Please design the insulating body of a motor's power connector: three phases and earth, 200 V class, 4.2 A peak. It becomes part of the motor's wall when hot resin is moulded round its foot, flush with the resin's top face, which is height 0.

Pins are bought, 1.0 mm with barbs, pushed in from below with their leads already crimped. They stand 3.2 mm above whatever floor they sit in; the crimp barrels are 1.5 across and begin 1.2 below that floor. Their places are 1.7 mm either side of centre along the motor and 3.2 across it. Earth must connect first, and the plug must not go in turned round. Keep 10 mm of surface between neighbouring pins.

A soft dust cap with an opening of 7.8 x 13.8, 6 deep, has to hold on by friction. The resin's top is free for 8.4 mm either way along the motor and 9.5 across. 60,000 a year.

Ten millimetres of surface does not fit on a flat floor with pins 3.4 mm apart. So each pin gets its own cell, 2.6 x 5.6, with walls of 0.8 between cells. From one pin the surface path climbs a wall and goes down again, which adds up to just over 10 mm.

The earth pin's floor is at 1.6 mm and the others are at 1.0, so earth connects 0.6 mm early. Its cell is 1.2 shorter, and that keys the plug. All pins end below the 5.2 mm rim.

The outside is 8.2 x 14.2, which is 0.2 a side more than the cap's opening, with 1° of draft. Below it a plate of 9.6 x 16.6 x 1.8 lies in the resin. With straight sides and a flush top, a plate has no resin over it, and a pull from the plug or the cap comes on the pins' barbs and leads. So the plate's lower 1.0 stands out 0.5 all round, to 10.6 x 17.6, and 0.8 of resin holds it down. Pin holes are 1.0 for the barbs to grip and open to 1.6 below for the barrels.

Injection-moulded PBT-GF30 insulates well and stands the resin's heat.

The part in build123d (millimetres):

```python
"""Power socket."""

from build123d import *

POWER_CAP = (10, 16, 7.1, 1.4)  # long, wide, high, roof
CAP_R = 2.3
CAP_WALL, CAP_GRIP = 1.1, 0.2
SHROUD_SHORT = 1.9
POWER_CONTACT = (1, 3.2, 1.5, 1.05)
PIN_FLOOR = 1.2
BARREL_HOLE = 1.6
POWER_PINS = [(-1.7, -3.2), (1.7, -3.2), (1.7, 3.2), (-1.7, 3.2)]  # earth, U, V, W
POWER_FLOORS = (1.6, 1, 1, 1)  # earth makes first
POWER_CELL = (2.6, 5.6)  # one for each pin: 10 of creepage and 3 of air between them
POWER_PLATE = (9.6, 16.6, 1.8)
STEP_OUT, STEP_H = 0.5, 1  # round the plate's lower part; the resin over it holds the socket down
HIGH = (Align.CENTER, Align.CENTER, Align.MAX)


def level(z, down=False):
    """The level plane at height z, facing up, or down."""
    return Plane(origin=(0, 0, z), x_dir=(1, 0, 0), z_dir=(0, 0, -1 if down else 1))


def shroud(cap):
    """The wall round a connector's contacts, on z = 0, still solid inside; the cap grips it."""
    long, wide, high = cap[0] - 2 * CAP_WALL, cap[1] - 2 * CAP_WALL, cap[2] - SHROUD_SHORT
    with BuildPart() as wall:
        with BuildSketch():
            RectangleRounded(long + 2 * CAP_GRIP, wide + 2 * CAP_GRIP, CAP_R - CAP_WALL + CAP_GRIP)
        extrude(amount=high, taper=1)
        chamfer(wall.faces().sort_by(Axis.Z)[-1].edges(), 0.3)
    return wall.part


def contact_hole(contact, deep):
    """From a socket's floor down: the hole that the barbs grip, and the barrel's cavity."""
    with BuildPart() as hole:
        Cylinder(contact[0] / 2, PIN_FLOOR, align=HIGH)
        with Locations(level(-PIN_FLOOR)):
            Cylinder(BARREL_HOLE / 2, deep - PIN_FLOOR, align=HIGH)
    return hole.part


high = POWER_CAP[2] - SHROUD_SHORT
with BuildPart() as socket:
    with BuildSketch():
        RectangleRounded(*POWER_PLATE[:2], 1)
    extrude(amount=-POWER_PLATE[2])
    with BuildSketch(level(-POWER_PLATE[2])):
        RectangleRounded(POWER_PLATE[0] + 2 * STEP_OUT, POWER_PLATE[1] + 2 * STEP_OUT, 1 + STEP_OUT)
    extrude(amount=STEP_H)
    add(shroud(POWER_CAP))
    for (x, y), floor in zip(POWER_PINS, POWER_FLOORS):
        short = 1.2 * (floor == max(POWER_FLOORS))  # the earth's shorter cell keys the plug
        with BuildSketch(level(high)):
            with Locations((x, y + short / 2)):
                RectangleRounded(POWER_CELL[0], POWER_CELL[1] - short, 0.4)
        extrude(amount=high - floor, dir=(0, 0, -1), taper=0.6, mode=Mode.SUBTRACT)
        with Locations((x, y, floor)):
            add(contact_hole(POWER_CONTACT, floor + POWER_PLATE[2]), mode=Mode.SUBTRACT)

result = socket.part
```
